Inside a parcel drone, this part carries the flight electronics above the power distribution board. All positions are from its centre.

- Four M3 standoffs support it at (±68, ±30) mm.
- A safety board, 90 x 130 mm, stands above it on four M3 standoffs at (±40, ±60). They must be fixed in the part, as nobody can reach a nut below.
- Two flight controllers, 44 x 70 mm, are bonded on foam at (78, -75) and (-78, 75).
- Power leads run 5 mm below, so the underside must stay flush.
- Room: ±119 mm in x, ±122 mm in y.
- The electronics weigh about 0.25 kg and see 17 g in a hard landing.
- Every gram counts. 200 are built a year.

The load is only 0.25 × 17 × 9.81 = 42 N, so this can be a flat plate. I laser it from 1.5 mm 5052 sheet, with no bends and no tooling.

At 204 x 236 mm it just contains both controllers, whose outer edges lie 100 and 110 mm from the centre. Four 3.4 mm holes take the screws into the supporting standoffs. Four 4.2 mm holes take self-clinching standoffs for the safety board. These press in flush below, clear of the power leads, and need no nut.

Six 44 mm holes lighten the plate: four on the centre line and one in each corner without a controller. They remove about 37 g. At least 16 mm of metal remains between neighbouring holes on the centre line.

The model, in CadQuery:

```python
"""Avionics tray."""

import cadquery as cq

CLEAR = {3: 3.4, 4: 4.5, 5: 5.5}
CLINCH_HOLE = {3: 4.2, 4: 5.4}  # holes for self-clinching fasteners; here M3 standoffs
PDB_POSTS = (136, 60)
PLATE_R = 3
SHELF = (204, 236)
SHELF_T = 1.5
SHELF_HOLE = 44
SAFETY_POSTS = (80, 120)
AUTOPILOT_AT = (78, -75)
SIGNS = [(1, 1), (-1, 1), (-1, -1), (1, -1)]


def four(x, y):
    return [(sx * x, sy * y) for sx, sy in SIGNS]


def half_turned(spots):
    return [(s * x, s * y) for s in (1, -1) for x, y in spots]


PDB_HOLES = four(PDB_POSTS[0] / 2, PDB_POSTS[1] / 2)
SAFETY_HOLES = four(SAFETY_POSTS[0] / 2, SAFETY_POSTS[1] / 2)


def plate(size, t, round_holes):
    part = cq.Workplane("XY").rect(*size).extrude(t).edges("|Z").fillet(PLATE_R)
    for d, spots in round_holes.items():
        part = part.faces(">Z").workplane(origin=(0, 0, t)).pushPoints(spots).hole(d)
    return part


x, y = AUTOPILOT_AT

result = plate(
    SHELF,
    SHELF_T,
    {
        CLEAR[3]: PDB_HOLES,
        CLINCH_HOLE[3]: SAFETY_HOLES,
        SHELF_HOLE: half_turned([(x - 4, -y), (0, 30), (0, 90)]),
    },
)
```
